Sheets stacked to 35 mm form the rotor core of a ten-pole servo motor, and carry its magnets. Sizes are from the shaft's axis.

- Shaft seat: 22.06 mm across, with a keyway 4.0 mm wide whose floor lies 9.8 mm from the axis. The core may not turn on the shaft at 7.16 N m, in either direction.
- Ten flat-backed magnets, 10.8 mm wide and 3.7 mm thick in the middle, are glued on at equal angles. Their round outer faces must lie at 22.3 mm. They need a stop sideways, so that the glue does not have to set their spacing.
- The rotor turns at 3000 rpm, and its flux is nearly steady.
- The motor runs with its housing at up to 100 C.
- Quantity: about 2.1 million sheets a year.

The rotor turns with its own field, so the steel sees little alternating flux. A plain grade in 0.5 mm sheet, M400-50A, is enough and takes fewer strokes than a thinner one. The sheets are stamped in a progressive die and phosphated.

The bore is 22.00 mm, pressed on with 0.06 mm of interference. A tab 3.8 mm wide and 1 mm high enters the keyway, sets the core's angle on the shaft and backs the press fit. It is too loose to line the sheets up for the magnets: its play of 0.1 mm a side lets a sheet turn by 0.1 x 19.4 / 11 = 0.18 mm at the ribs, either way, and a magnet has only 0.1 mm a side. So the sheets must be stacked on a mandrel that fits their bore closely, with two 3.45 mm pins through their 3.5 mm holes, which keep them within about 0.025 x 19.4 / 14.75 = 0.03 mm there, and glued into one core before it is pressed on.

The magnets' flats lie at 22.3 - 3.7 = 18.6 mm. Each seat is 11.0 mm wide, 0.1 mm a side more than the magnet. The core's outside of 40.4 mm leaves a rib about 1 mm wide and 0.8 mm high between neighbours. At peak torque a magnet pushes sideways with 7.16 / 0.0204 / 10 = 35 N, spread over its whole length, which the ribs hold easily. Five holes of 3.5 mm lie on a 29.5 mm circle.

CAD program (CadQuery, mm):

```python
"""Rotor lamination."""

import cadquery as cq

ROTOR_SHEET = 0.5
ROTOR_SEAT_D = 22
TAB_W, TAB_H, TAB_PLAY = 4, 1, 0.1  # keys the laminations to the shaft
POLES = 10
CORE_OUT = 40.4
MAGNET_SEAT = 18.6
MAGNET_W = 10.8
MAGNET_PLAY = 0.1
VENTS, VENT_CIRCLE, VENT_D, PUNCH_R = 5, 29.5, 3.5, 0.25

core = (
    cq.Workplane("XY")
    .circle(CORE_OUT / 2)
    .circle(ROTOR_SEAT_D / 2)
    .polarArray(VENT_CIRCLE / 2, 0, 360, VENTS)
    .circle(VENT_D / 2)
    .extrude(ROTOR_SHEET)
)

tab = (
    cq.Workplane("XY")
    .center(ROTOR_SEAT_D / 2, 0)
    .rect(2 * TAB_H, TAB_W - 2 * TAB_PLAY)
    .extrude(ROTOR_SHEET)
    .edges("|Z")
    .fillet(PUNCH_R)
)

magnet_seats = (
    cq.Workplane("XY")
    .polarArray(MAGNET_SEAT + MAGNET_W / 4, 0, 360, POLES)
    .rect(MAGNET_W / 2, MAGNET_W + 2 * MAGNET_PLAY)
    .extrude(ROTOR_SHEET)
    .edges("|Z")
    .fillet(PUNCH_R)
)

result = core.union(tab).cut(magnet_seats)
```
